A waterjet's steering nozzle swings on an upper and a lower pin. Design the piece that hangs the nozzle on the lower one. Sizes run from the pin's axis, z aft.

- The fixed pin has a 20 mm shoulder that stands 19.6 mm out of its boss.
- On it runs a flanged plastic bush, 23 mm outside and 16.5 mm long with a 1.5 mm flange, and a 1.5 mm thrust washer on the far side. Leave about 1.6 mm of end play in all.
- The nozzle has a flat pad 92 mm wide, from z = 28 to 80, with two M10 threads 17 mm deep at x = ±30, z = 58. The pad lies 2.3 mm further out than the boss.
- Load: the jet's side force at full lock, 1.9 kN across at this pin.
- Salt water and sand; 30 a year.

The pad is square to the pin, and its 2.3 mm beyond the boss takes the bush flange and half the play, so a flat plate does the job with no bend. I cut it by laser from 15 mm 5052-H32. That thickness, with bush flange and washer, fills the pin's 19.6 mm and leaves the 1.6 mm of play.

The outline is drawn round three circles: 27 mm radius at the pin and 18 mm at each screw. That leaves 15.5 mm of metal round the bush and 12.5 mm round the screw holes, with no sharp corner to start a crack.

The bush presses into its seat, so that hole is reamed to 23 mm after cutting; the 11 mm screw holes stay as cut. The bush sees 1,900 ÷ (20 × 16.5) = 6 MPa.

Because the load acts 58 mm from the screws, each takes about 2.1 kN. An M10 × 30 has 15 mm of thread in the nozzle.

The model, in build123d:

```python
"""Nozzle ear, drawn flat from the pin's axis: y runs aft, as z does in the brief, and z runs outward from the pad."""

import math
from build123d import *

HEAVY = 15
UNIT_PITCH = 60
EAR_SCREW_X = 30
EAR_SCREW_Z = 58


def sin(a):
    return math.sin(math.radians(a))


def cos(a):
    return math.cos(math.radians(a))


def pair(x, y, pitch=UNIT_PITCH):
    return [(x - pitch / 2, y), (x + pitch / 2, y)]


def holes(points, d):
    """Round holes in the sketch at hand."""
    with Locations(*points):
        Circle(d / 2, mode=Mode.SUBTRACT)


def round_hull(circles):
    """The outline stretched round circles (x, y, r), given counterclockwise."""
    edges, touch = [], []
    for (x0, y0, r0), (x1, y1, r1) in zip(circles, circles[1:] + circles[:1]):
        a = math.degrees(math.atan2(y1 - y0, x1 - x0) - math.acos((r0 - r1) / math.hypot(x1 - x0, y1 - y0)))
        edges.append(Edge.make_line((x0 + r0 * cos(a), y0 + r0 * sin(a)), (x1 + r1 * cos(a), y1 + r1 * sin(a))))
        touch.append(a)
    for k, (x, y, r) in enumerate(circles):
        a0, turn = touch[k - 1], (touch[k] - touch[k - 1]) % 360
        edges.append(Edge.make_three_point_arc(*[(x + r * cos(a0 + f * turn), y + r * sin(a0 + f * turn)) for f in (0, 0.5, 1)]))
    return Face(Wire(edges))


BUSH_OD = 23
EAR_BOLTS = [(EAR_SCREW_X, EAR_SCREW_Z, 18), (-EAR_SCREW_X, EAR_SCREW_Z, 18)]

with BuildPart() as ear:
    with BuildSketch():
        add(round_hull([(0, 0, 27), *EAR_BOLTS]))
        holes([(0, 0)], BUSH_OD)
        holes(pair(0, EAR_SCREW_Z, 2 * EAR_SCREW_X), 11)
    extrude(amount=HEAVY)

result = ear.part
```
